The robot's switches and its power and serial sockets should sit on one small plate that can be wired on the bench and fitted to the top deck as a unit.

It lies over a 134 × 48 mm opening in the deck. The deck has M3 threads at the corners of a 147 × 38 mm rectangle, whose middle is 1.5 mm ahead of the opening's. The deck's round edge, 195 mm in radius, lies behind; that rectangle's middle is 149.5 mm from the deck's centre.

Fittings and their cut-outs: a main switch and a stop switch, each 19.2 × 12.9 mm with a 21 × 15 bezel; a lamp, 6.2, bezel 8; a power outlet, 17.2 × 11.2; a charging inlet, 8.2; two nine-pin serial sockets, fitted from behind, 19.6 × 10.4 with M3 screws 25 mm apart. The snap-in catches are made for 1.5 mm sheet. Users push plugs in daily. Fifty a year.

The snap-in catches fix the thickness at 1.5 mm, so the panel is a flat piece of 5052, laser-cut with every opening in one pass and powder coated. At 50 a year the layout can still change without touching a tool.

It measures 160 × 59 mm, which covers the opening and leaves at least 6.5 mm outside the screw centres. The 8 mm corner radii keep the rear corners inside the deck's round edge; square ones would stick out by 1 mm.

The two switches stand one behind the other at the right, 28 mm apart, with the lamp between them. Its 8 mm bezel has 2.5 mm free on each side. The outlet is alone at the far left, so its plug is not mistaken for another.

The serial sockets are in the middle, one of them turned by 90°. Their screw holes are 3.4 mm, like the panel's own four. The powder coat adds about 0.07 mm all round, which would narrow 3.1 holes to about 2.96, and M3 screws bind in those; the 3.4 holes keep about 3.26. That leaves 1 mm of metal beside the sockets' cut-outs.

The part in CadQuery (millimetres):

```python
"""Connector panel."""

import cadquery as cq

THIN = 1.5
CLEAR = {3: 3.4, 4: 4.5, 5: 5.5, 6: 6.6}
PANEL, PANEL_Y, PANEL_R, PANEL_SCREWS = (160, 59), -149.5, 8, (147, 38)
PORTS = [(-12, -158, 90), (16, -136, 0)]  # DE-9 sockets
PORT_CUT = (19.6, 10.4)
PORT_POSTS = 25
ROCKERS, ROCKER_CUT = [(54, -138), (53, -166)], (19.2, 12.9)
OUTLET_AT = (-55, -164)
OUTLET_CUT = (17.2, 11.2)
LAMP_AT, LAMP_HOLE_D, JACK_AT, JACK_HOLE_D = (54, -152), 6.2, (20, -165), 8.2


def grid(pitch, centre=(0, 0)):
    return [(centre[0] + i * pitch[0] / 2, centre[1] + j * pitch[1] / 2) for i in (-1, 1) for j in (-1, 1)]


PANEL_HOLES = grid(PANEL_SCREWS, (0, PANEL_Y))
PORT_PLACES = [cq.Location((x, y, 0), (0, 0, 1), turn) for x, y, turn in PORTS]
PORT_SCREWS = [
    (place * cq.Location((s * PORT_POSTS / 2, 0, 0))).toTuple()[0][:2] for place in PORT_PLACES for s in (1, -1)
]

# DE-9, mounted from behind
port = cq.Sketch().rect(*PORT_CUT).vertices().fillet(2)
ports = cq.Workplane("XY").placeSketch(*[port.moved(place) for place in PORT_PLACES]).extrude(THIN)

panel = (
    cq.Workplane("XY")
    .moveTo(0, PANEL_Y)
    .rect(*PANEL)
    .extrude(THIN)
    .edges("|Z")
    .fillet(PANEL_R)
    .pushPoints(PANEL_HOLES)
    .circle(CLEAR[3] / 2)
    .cutThruAll()
    .cut(ports)
    .pushPoints(PORT_SCREWS)
    .circle(CLEAR[3] / 2)  # the powder coat narrows them
    .cutThruAll()
    .pushPoints(ROCKERS)
    .rect(*ROCKER_CUT)
    .cutThruAll()
    .pushPoints([OUTLET_AT])
    .rect(*OUTLET_CUT)
    .cutThruAll()
    .pushPoints([LAMP_AT])
    .circle(LAMP_HOLE_D / 2)
    .cutThruAll()
    .pushPoints([JACK_AT])
    .circle(JACK_HOLE_D / 2)
    .cutThruAll()
)

result = panel
```
